On the side away from the joint's reducer, a robot's upper arm needs a hollow journal to run in its shoulder. Datum: joint axis and the arm's mid-plane, distances outward.

The arm's casting offers a 124 bore with its floor at 43.5, and eight M4 threads on a 116 circle. The bearing is bought, 100 × 125 × 13, and sits from 55 to 68 in a 125 bore that starts at 47. Its inner ring is to be tight on your part, and the outer one floats. A thin keeper plate and a cable bracket will be screwed to your outer end.

The joint's motor reaches through from the other side: its tail, 48 across, stands on the axis and ends at 63.5. All cables for the joints beyond pass through your part beside it, and loop as the arm swings 120° each way, so leave a bore of at least 75. The worst load is about 1.5 kN across the axis, when the arm hits its stop. Fitters must be able to pull the bearing. Quantity: 500 a year.

Room for the cables comes first. An 87 bore beats the 75 asked, gives 19.5 mm all round the motor's tail and still leaves 6.5 mm of wall under the bearing. The load is light: 1.5 kN on 100 × 13 mm is 1.2 MPa.

C45 tube is the natural start, as most of the middle is air. It is turned with the pilot and the bearing seat in one chucking, so that they run true to each other.

The flange is 6 thick and just under 124 across, so it also turns freely in the 125 bore. A 106 shoulder stops the inner ring at 55. The seat is 100.02 for a press fit.

A tight ring needs a way off. Two notches, 14 across, run 16 mm in from the end, 3 mm past the ring, so that a puller's claws can reach behind it. The motor's tail ends only 4.5 mm inside the end face, so the puller's screw must press on a stiff bar laid across that face, never on the motor. The bar is 96 long and at most 20 wide, and lies crosswise to the notches: the ring ends flush with the face, and a bar over 100 would hold it on. Five M3 threads in the end face take the keeper and bracket.

The model, in build123d:

```python
"""J2 stub."""

import math
from collections import namedtuple
from build123d import *

LEAD_IN = 0.5
PLAY = 0.03
TIGHT = 0.02
PITCH = {3: 0.5, 4: 0.7, 5: 0.8, 6: 1.0, 8: 1.25}
CLEAR = {3: 3.4, 4: 4.5, 5: 5.5, 6: 6.6, 8: 9}
COUNTERBORE = {3: 6, 4: 8, 5: 10}
Reducer = namedtuple("Reducer", "size od flange pcd count screw body back reach out_d out_pcd out_count out_screw bore in_d in_pcd in_length")
J4_UNIT = Reducer(17, 84, 7, 74, 12, 3, 64, 28.5, 20, 54, 40, 12, 3, 22, 34, 28, 7)
J2_BEARING = (100, 125, 13)
J2_BEARING_Y = 55
J2_SEAT = 43.5
J2_STUB_OD, J2_STUB_PCD, J2_STUB_FLANGE, J2_STUB_BORE, J2_STUB_END = 124, 116, 6, 87, J2_BEARING_Y + J2_BEARING[2]
KEEPER_OD, KEEPER_PCD, KEEPER_SHEET, PULLER_NOTCH = 106, 94, 2, 14
BRACKET_SHEET = 2
BRACKET_HOLE = 8.5
BRACKET_PITCH = J4_UNIT.out_pcd * math.sin(math.pi / J4_UNIT.out_count)  # between the bracket's two holes; the same bracket also fits two neighbouring screws of another joint's reducer, J4_UNIT


def sin(degrees):
    return math.sin(math.radians(degrees))


def cos(degrees):
    return math.cos(math.radians(degrees))


def level(z, x=0, y=0, way=1):
    return Plane((x, y, z), x_dir=(1, 0, 0), z_dir=(0, 0, way))


def reverse(plane):
    return Plane(plane.origin, x_dir=plane.x_dir, z_dir=-plane.z_dir)


def polar(pcd, angles):
    return [(pcd / 2 * cos(a), pcd / 2 * sin(a)) for a in angles]


def circle(pcd, count, start=None):
    """A bolt circle; without a start, it straddles both axes."""
    start = 180 / count if start is None else start
    return polar(pcd, (start + 360 * k / count for k in range(count)))


Holes = namedtuple("Holes", "face spots d depth kind through sink", defaults=("drill", True, None))  # sink: diameter and depth of a counterbore


def tapped(face, spots, size, depth, through=False, sink=None):
    return Holes(face, spots, size, depth, "tap", through, sink)


def clearance(face, spots, size, depth, sunk=0):
    return Holes(face, spots, CLEAR[size], depth, sink=(COUNTERBORE[size], sunk) if sunk else None)


def pilot_depth(holes):
    """How deep the drill goes at full diameter, ahead of a tap or reamer."""
    return holes.depth + (0 if holes.through or holes.kind == "drill" else 3 * PITCH[holes.d] if holes.kind == "tap" else 1)


def pilot_drill(holes):
    return round(holes.d - {"tap": PITCH.get(holes.d), "ream": 0.2, "drill": 0}[holes.kind], 2)


def rod(face, d, length):
    """A cylinder that stands on a face, or goes into it if the length is negative."""
    return Solid.make_cylinder(d / 2, abs(length), face if length > 0 else reverse(face))


def spot_on(face, spot):
    return Plane(face.from_local_coords(spot), x_dir=face.x_dir, z_dir=face.z_dir)


def cut(*tools):
    add(list(tools), mode=Mode.SUBTRACT)


def drill(*patterns):
    """Cuts patterns of holes into the part being built."""
    tools = []
    for holes in patterns:
        tool = rod(Plane.XY, holes.d, -holes.depth)
        if pilot_depth(holes) > holes.depth:
            tool += rod(Plane.XY, pilot_drill(holes), -pilot_depth(holes))
        if holes.sink:
            tool += rod(Plane.XY, holes.sink[0], -holes.sink[1])
        tools += [spot_on(holes.face, spot).location * tool for spot in holes.spots]
    cut(*tools)


def outline(points, radius=0):
    with BuildSketch() as sketch:
        area = sum(a[0] * b[1] - a[1] * b[0] for a, b in zip(points, points[1:] + points[:1]))
        Polygon(*(points if area > 0 else points[::-1]), align=None)
        if radius:
            fillet(sketch.vertices(), radius)
    return sketch.sketch


def lead_in(profile, size=LEAD_IN):
    """A half section (r, z), drawn anticlockwise, with its square outer corners chamfered."""
    out = []
    for a, b, c in zip(profile[-1:] + profile, profile, profile[1:] + profile[:1]):
        before, after = Vector(b) - Vector(a), Vector(c) - Vector(b)
        if b[0] and before.normalized().cross(after.normalized()).Z > 0.99 and min(before.length, after.length) > 2.4 * size:
            out += [tuple(Vector(b) - before.normalized() * size)[:2], tuple(Vector(b) + after.normalized() * size)[:2]]
        else:
            out.append(b)
    return out


def turned(profile, *patterns):
    with BuildPart() as part:
        revolve(Plane.XZ * outline(profile).face(), Axis.Z)
        if patterns:
            drill(*patterns)
    return part.part


Bore = namedtuple("Bore", "face d depth fit", defaults=(False,))  # fit: a seat to H7, with a lead-in


def bore(*seats):
    for seat in seats:
        r = seat.d / 2
        mouth = [(r, -LEAD_IN), (r + LEAD_IN, 0)] if seat.fit else [(r, 0)]
        cut(seat.face.location * turned([(0, -seat.depth), (r, -seat.depth), *mouth, (0, 0)]))


BRACKET_SPOTS = [(BRACKET_HOLE, k * BRACKET_PITCH / 2) for k in (-1, 1)]
STUB_BRACKET = Plane((0, J2_STUB_END + KEEPER_SHEET + BRACKET_SHEET, 38), x_dir=(0, 0, 1), z_dir=(0, -1, 0))
J2_STUB_PROFILE = lead_in([(J2_STUB_BORE / 2, J2_SEAT), ((J2_STUB_OD - PLAY) / 2, J2_SEAT), ((J2_STUB_OD - PLAY) / 2, J2_SEAT + J2_STUB_FLANGE), (KEEPER_OD / 2, J2_SEAT + J2_STUB_FLANGE),
                           (KEEPER_OD / 2, J2_BEARING_Y), ((J2_BEARING[0] + TIGHT) / 2, J2_BEARING_Y), ((J2_BEARING[0] + TIGHT) / 2, J2_STUB_END), (J2_STUB_BORE / 2, J2_STUB_END)])
KEEPER_SCREWS, STUB_BRACKET_SCREWS = circle(KEEPER_PCD, 4, 0)[:3], [(y, -STUB_BRACKET.origin.Z - x) for x, y in BRACKET_SPOTS]
J2_STUB_HOLES = [clearance(level(J2_SEAT + J2_STUB_FLANGE), circle(J2_STUB_PCD, 8), 4, J2_STUB_FLANGE), tapped(level(J2_STUB_END), KEEPER_SCREWS + STUB_BRACKET_SCREWS, 3, 6)]
J2_STUB_NOTCHES = [Bore(level(J2_STUB_END, *at), PULLER_NOTCH, J2_BEARING[2] + 3) for at in circle(KEEPER_PCD, 2, 45)]  # a puller's claws reach behind the inner ring

with BuildPart() as stub:
    add(turned(J2_STUB_PROFILE, *J2_STUB_HOLES))
    bore(*J2_STUB_NOTCHES)

result = stub.part
```
